A 3 mm steel lever in a cable-worked hand swings 47° on a fixed, hardened pin of 4.96 mm. It needs a bearing that also keeps it in its layer.

The lever has a reamed 8 mm hole. Taking its back face as zero, the next part on the pin begins 2.5 mm behind, and another ends 7.3 mm in front. Neither turns with the lever, and the lever must not drift toward either.

The cable does not pull in the lever's plane but 3.8 mm behind its back face, so it tries to tip the lever as well as turn it. The pin's reaction reaches about 390 N in a hard pull with the hand open. Grease is put in once, at assembly. One per hand, 200 a year.

Tipping is the problem: the plate alone would ride on 3 mm of pin. The hub therefore fills the space between its neighbours, 9.6 mm long with 0.1 mm of play at each end, and so also holds the lever in its layer. At 390 N the mean pressure is about 390 / (5 × 9) = 9 MPa; the tilt adds to that near the ends, and a shorter hub would feel it more.

It is pressed in from the back. A 9.5 mm shoulder, 2.4 mm long, stops against the lever's face, on the side where the cable pulls. The seat is 8.03 mm for a 0.03 mm press. In front of it the nose drops to 7.8 mm, so it passes the 8 mm hole freely and guides the hub in straight.

C360 brass runs well, greased, on the hard pin. Seat and 5 mm bore are turned and reamed in one set-up, which keeps them concentric.

The model, in build123d:

```python
"""Lever hub."""

from build123d import *

EDGE = 0.3  # broken edges and lead-ins
PRESS = 0.03  # interference of metal press fits
SIDE_PLAY = 0.1
END_PLAY = 0.3  # where rolled plate is in the stack
FRAME_T = 4
FRAME_FRONT, FRAME_BACK = -20.5, 21  # y of the two plates' outer faces
BLOCK_FRONT, BLOCK_BACK = FRAME_FRONT + FRAME_T, FRAME_BACK - FRAME_T
PIN_D = 5
LINER_FLANGE_T = 1
DIGIT_T = 6
TAIL_T = 4
LINK_T = 2
ROTOR_T = 5
LEVER_T = 3
THUMB_Y = BLOCK_FRONT + SIDE_PLAY + LINER_FLANGE_T
LINK_Y = THUMB_Y + TAIL_T + SIDE_PLAY
ROTOR_Y = LINK_Y + LINK_T + SIDE_PLAY
LEVER_LINK_Y = ROTOR_Y + ROTOR_T + SIDE_PLAY
LEVER_Y = LEVER_LINK_Y + LINK_T + SIDE_PLAY
INDEX_Y = FRAME_FRONT - SIDE_PLAY - LINER_FLANGE_T - DIGIT_T
MIDDLE_Y = LEVER_Y - SIDE_PLAY - LINER_FLANGE_T - DIGIT_T  # front face of the middle finger, which ends, with its bush's flange, SIDE_PLAY in front of the lever
INSIDE_BACK = BLOCK_BACK - END_PLAY
THUMB_T = 12
PINCH_Y = (INDEX_Y + MIDDLE_Y + DIGIT_T) / 2
BLADE_T = 2 * (THUMB_Y + TAIL_T - PINCH_Y)
BLADE_Y = PINCH_Y - BLADE_T / 2
LEVER_HUB_D = 9.5
LEVER_SEAT_D, LEVER_NOSE_D = 8, 7.8
SPACER_FLANGE_T = 1
SPIRAL_W = 12
SPIRAL_SEAT_L = SPIRAL_W + 2 * SIDE_PLAY


def chamfered(corners):
    """A lathe profile of corners (diameter, z) and (diameter, z, chamfer), as points (radius, z)."""
    at, points = [Vector(c[0] / 2, c[1]) for c in corners], []
    for k, c in enumerate(corners):
        points += [at[k] + (at[j % len(at)] - at[k]).normalized() * c[2] for j in (k - 1, k + 1)] if len(c) > 2 else [at[k]]
    return [(p.X, p.Y) for p in points]


SPACER_L = SPIRAL_SEAT_L + SPACER_FLANGE_T
SPACER_Y = INSIDE_BACK - SPACER_L
LEVER_HUB_ENDS = [LEVER_Y + LEVER_T - y for y in (SPACER_Y - SIDE_PLAY, BLADE_Y + THUMB_T + LINER_FLANGE_T + SIDE_PLAY)]  # from its shoulder behind the lever
LEVER_HUB_PROFILE = [(PIN_D, LEVER_HUB_ENDS[0], EDGE), (LEVER_HUB_D, LEVER_HUB_ENDS[0], EDGE), (LEVER_HUB_D, 0), (LEVER_SEAT_D + PRESS, 0), (LEVER_SEAT_D + PRESS, LEVER_T),
                     (LEVER_NOSE_D, LEVER_T + 2 * EDGE), (LEVER_NOSE_D, LEVER_HUB_ENDS[1], EDGE), (PIN_D, LEVER_HUB_ENDS[1], EDGE)]
corners = LEVER_HUB_PROFILE

with BuildPart() as piece:
    with BuildSketch(Plane.XZ):
        Polygon(*chamfered(corners), align=None)
    revolve(axis=Axis.Z)

result = piece.part
```
